A length sensor and its circuit board ride beside an air cylinder in a laboratory. They need a cover that a researcher can slide off while the sensor stays on the cylinder. Six a year.

Datum: middle of the lower end; x away from the cylinder, z up.

- Everything inside is carried by an upright plate, 75.4 mm wide, 106 mm high, from y = -5 to 1.
- Above z = 63 the plate reaches out to x = -40.3, where its bracket begins. The cover must not pass that plane.
- Contents reach from y = -24 to 27.8.
- Two M3 threaded posts end at y = 27.8, at x, z = (-32.4, 76.1) and (-23.3, 60.4).
- Separate covers close both ends and are screwed to the plate. The upper one stays on the cylinder.
- A 6 mm cable runs straight down from the board, whose lower edge is at z = 17, and out through a gland in the lower cover.
- Loads are only knocks and handling.

The cover has to leave downward, past a plate that is fixed through its side. A plain tube with one open slot does that. I saw 80 × 60 × 2 rectangular tube in 6063-T6 to 106 mm; a folded box would need a seam and gain nothing.

Inside it is 76 × 56 mm. That leaves 0.3 mm each side of the plate and 0.2 mm in front of the posts, so the wall can be drawn against them without bowing. These are nominal sizes: extruded tube this wide can be over half a millimetre off, and its walls add to that, which can use up the play at the plate. Measure the tube before sawing, and take one that is at least 75.6 mm wide inside.

The slot in the cylinder side is 7 mm wide for the 6 mm plate. It is centred at y = -2 and open at the top edge, and the middle of its round end lies at z = 62.5. Two 3.4 mm holes in the front wall meet the posts. The cable has no slack inside, so the gland is loosened first. With those two screws and the lower cover's two removed, the lower cover runs down the cable and the shell slides straight down after it. To take both right away, unplug the cable from the board, which is then in reach.

The model, in build123d:

```python
"""Box shell."""

import math
from build123d import *

BOX_X, BOX_Y, BOX_Z, BOX_WALL, BOX_CORNER = 80, 60, 106, 2, 1
M3_CLEAR = 3.4
CHASSIS = 6
CHASSIS_FRONT = 1
CHASSIS_MID = CHASSIS_FRONT - CHASSIS / 2
TONGUE_Z = 63
SHELL_SLOT, SHELL_SLOT_Z = 7, TONGUE_Z - 0.5  # its width, and the middle of its round end
DRUM_X = -11
DRUM_Z = 78
CUP_SCREW_RADIUS, CUP_SCREW_ANGLES = 21.5, (185, 235, 30)
CUP_HOLES = [(CUP_SCREW_RADIUS * math.cos(math.radians(a)), -CUP_SCREW_RADIUS * math.sin(math.radians(a))) for a in CUP_SCREW_ANGLES]
*STANDOFFS, CUP_SCREW = [(DRUM_X + x, DRUM_Z - y) for x, y in CUP_HOLES]  # x, z; the shell's two screws go into the standoffs

with BuildPart() as shell:
    with BuildSketch():
        RectangleRounded(BOX_X, BOX_Y, BOX_CORNER)
        Rectangle(BOX_X - 2 * BOX_WALL, BOX_Y - 2 * BOX_WALL, mode=Mode.SUBTRACT)
    extrude(amount=BOX_Z)
    with BuildSketch(Plane.YZ):
        SlotCenterPoint((CHASSIS_MID, BOX_Z), (CHASSIS_MID, SHELL_SLOT_Z), SHELL_SLOT)
    extrude(amount=-BOX_X, mode=Mode.SUBTRACT)
    with BuildSketch(Plane.XZ):
        with Locations(*STANDOFFS):
            Circle(M3_CLEAR / 2)
    extrude(amount=-BOX_Y, mode=Mode.SUBTRACT)

result = shell.part
```
